A vibrating machine floats on six upright coil springs, and this part seats and grips one spring end. The spring is 31.8 mm outside and 24.8 mm inside, and is fitted at 84 mm between two flat faces 90 mm apart, with one of these parts at each end. Measured from the flat face, a steel sleeve 12 mm in diameter stands 16 mm high on the spring's axis, and a steel disc 23.5 mm in diameter is bolted down on its end. The disc has a tongue, 12 mm wide, that reaches 17 mm from the axis; it lies clear between two coils, and hooks the wire if a pull draws the spring off its seat. A spring normally carries 92 N at 28.75 Hz. As the empty machine runs down, the load can swing from 128 N of push to 30 N of pull. Water and finishing compound splash about. We need 6,000 a year.

The part has to seat the spring, hold it sideways and damp it, so I make it of natural rubber. A 3 mm flange, 32 mm across, fills the gap between spring and face; 128 N on the ring under the coil is only about 0.4 MPa. Above it a 25 mm waist fits the 24.8 mm coil with a light squeeze, and a 28 mm bead, 10 mm up, snaps past the end turn. The body then tapers to 23 mm so that the spring finds its way on.

It is 18 mm long, 2 mm more than the sleeve. The bolted disc squeezes its tip by that much and swells the bead further into the coil, while the bolt itself tightens on steel. The 11.6 mm bore grips the 12 mm sleeve. It is compression moulded; a split ring in the mould forms the waist between flange and bead.

The model, in CadQuery:

```python
"""Spring retainer. A rubber plug that seats the spring and grips its end coils from inside."""

import cadquery as cq

RETAINER_D, RETAINER_H, RETAINER_FLANGE_D, RETAINER_FLANGE_T = 25, 18, 32, 3
RETAINER_BORE = 11.6
RETAINER_BEAD_D = 28
RETAINER_BEAD_Z = 10
RETAINER_TIP_D = 23

bore, r, flange = RETAINER_BORE / 2, RETAINER_D / 2, RETAINER_FLANGE_D / 2

result = (
    cq.Workplane("XZ")
    .polyline([(bore, 0), (flange, 0), (flange, RETAINER_FLANGE_T), (r, RETAINER_FLANGE_T), (r, RETAINER_BEAD_Z - 1),
               (RETAINER_BEAD_D / 2, RETAINER_BEAD_Z), (RETAINER_TIP_D / 2, RETAINER_H), (bore, RETAINER_H)])
    .close()
    .revolve(360, (0, 0, 0), (0, 1, 0))
    .faces(">Z")
    .edges(cq.selectors.RadiusNthSelector(-1))
    .fillet(1)
)
```
